The lower rail of a coffin's short side wall carries a handle and an edge of the floor. Heights are from the ground, lengths from the rail's middle.

- Wall 28 mm thick; uprights at ±228 mm; rail from 12 to 140 mm high. A 12 mm wooden panel stands 11 mm into its top and must be able to swell.
- Floor sheet 15 mm thick, top at 27 mm, reaching 21.5 mm into the wall from inside. It hangs about 410 N here.
- Two handle arms, 70 × 14 mm with round edges, at ±140 mm and 76 mm high, slide 38 mm outward. A 6 mm peg stands out 10 mm from each arm edge. It must stop the arm with the peg's front 14 mm from the outside face.
- Stowed, a bar 430 mm long and 44 mm high lies against the outside, centred on the arms. Fingers must get behind it.

Lift: 490 N, 53 mm outside the wall. 300 a year.

Lifting twists the rail by 490 N × 67 mm = 33 Nm, so I start with its ends. Three 10 mm dowels in each, at heights of 37, 77 and 112 mm, hold it from rolling.

The rail is sawn pine, and a router cuts the rest:

- Mortises of 75 × 14.5 mm. The 5 mm of side play lets one end of the bar lead by the full stroke without wedging an arm.
- Slots 98 × 8 mm, cut 14 mm deep from inside. Their floors stop the pegs.
- A scoop 120 × 30 mm and 10 mm deep, centred on the bar's lower edge, for the fingertips.
- A rebate 22 mm deep and 15 mm high for the floor, which leaves a 6 mm lip outside. Four 2.6 mm pilot holes above it take screws driven upward.

The panel groove in the top is 14 mm deep and leaves 3 mm under the panel.

The part in CadQuery (millimetres):

```python
"""Short bottom rail."""

import math
import cadquery as cq

LENGTH, ANGLE, SCREWS = 610, 13, 4
WALL = 28
STILE_W = 85
SILL = 140
PANEL_T, PANEL_PLAY = 12, 0.4
GROOVE = 14  # depth of a groove
DOWEL_D = 10
DOWEL_L = 40
BORE = 21
RAIL_DOWELS = (25, 65)  # from the outer edge of a wall rail
HIGH_DOWEL, LONG_DOWEL_L = 100, 60  # a third dowel, through the stile's groove, keeps a bottom rail from rolling under its handle
CLEAT_T = 12
FLOOR_T = 15
REBATE = 22
SCREW_END = 120
FLOOR_SCREW_L, FLOOR_SCREW_PILOT = 45, 2.6
BAR_H = 44
HANDLE_Z = 76
ARM_PITCH = 280
ARM_W = 70
ARM_T = 14
ARM_PLAY, RACK_PLAY = 0.5, 5  # in height; in width, so that either end of a bar can lead by the whole stroke and no arm wedges
STOP_OUT = 10
STOP_SEAT = 14
STOP_SLOT = 8
SCOOP_L, SCOOP_H, SCOOP_T = 120, 30, 10  # lets the fingertips in behind a stowed bar
PLAY = 1
FLOOR_TOP = CLEAT_T + FLOOR_T
HIGH_DOWEL_OUT = GROOVE + DOWEL_L / 2  # how far it stands out of its rail
MORTISE = (ARM_W + RACK_PLAY, ARM_T + ARM_PLAY)
STOP_ROOM = ARM_W + 2 * STOP_OUT + RACK_PLAY + 3 * PLAY
SIDES = (1, -1)


def slant(size, angle):
    return size / math.cos(math.radians(angle))


def row(count, pitch):
    return [(i - (count - 1) / 2) * pitch for i in range(count)]


def rail(length, height):
    """Grooved edge at z = 0; the rail hangs below it."""
    piece = cq.Workplane("XY").rect(length, WALL).extrude(-height)
    piece = piece.cut(cq.Workplane("XY").rect(length, PANEL_T + PANEL_PLAY).extrude(-GROOVE))
    for s in SIDES:
        end = cq.Workplane("YZ", origin=(s * length / 2, 0, 0))
        dowels = end.pushPoints([(0, z - height) for z in RAIL_DOWELS]).circle(DOWEL_D / 2).extrude(-s * BORE)
        high_dowel = (
            end.center(0, HIGH_DOWEL - height)
            .circle(DOWEL_D / 2)
            .extrude(-s * (LONG_DOWEL_L - HIGH_DOWEL_OUT + PLAY))
        )
        piece = piece.cut(dowels).cut(high_dowel)
    return piece


wall_length = slant(LENGTH, ANGLE)
length = wall_length - 2 * STILE_W
arms = [(x, HANDLE_Z - SILL) for x in row(2, ARM_PITCH)]
floor_screws = [(x, (WALL - REBATE) / 2) for x in row(SCREWS, (wall_length - 2 * SCREW_END) / (SCREWS - 1))]

mortises = cq.Workplane("XZ").pushPoints(arms).slot2D(*MORTISE).extrude(WALL / 2, both=True)
stops = (
    cq.Workplane("XZ", origin=(0, WALL / 2, 0))
    .pushPoints(arms)
    .slot2D(STOP_ROOM, STOP_SLOT)
    .extrude(STOP_SEAT)
)
scoop = (
    cq.Workplane("XZ", origin=(0, -WALL / 2, 0))
    .center(0, HANDLE_Z - BAR_H / 2 - SILL)
    .slot2D(SCOOP_L, SCOOP_H)
    .extrude(-SCOOP_T)
)
rebate = cq.Workplane("XY", origin=(0, WALL / 2, CLEAT_T - SILL)).box(length, 2 * REBATE, 2 * FLOOR_T)
pilots = (
    cq.Workplane("XY", origin=(0, 0, FLOOR_TOP - SILL))
    .pushPoints(floor_screws)
    .circle(FLOOR_SCREW_PILOT / 2)
    .extrude(FLOOR_SCREW_L - FLOOR_T + 1)
)

result = (
    rail(length, SILL - CLEAT_T)
    .cut(mortises)
    .cut(stops)
    .cut(scoop)
    .cut(rebate)
    .cut(pilots)
)
```
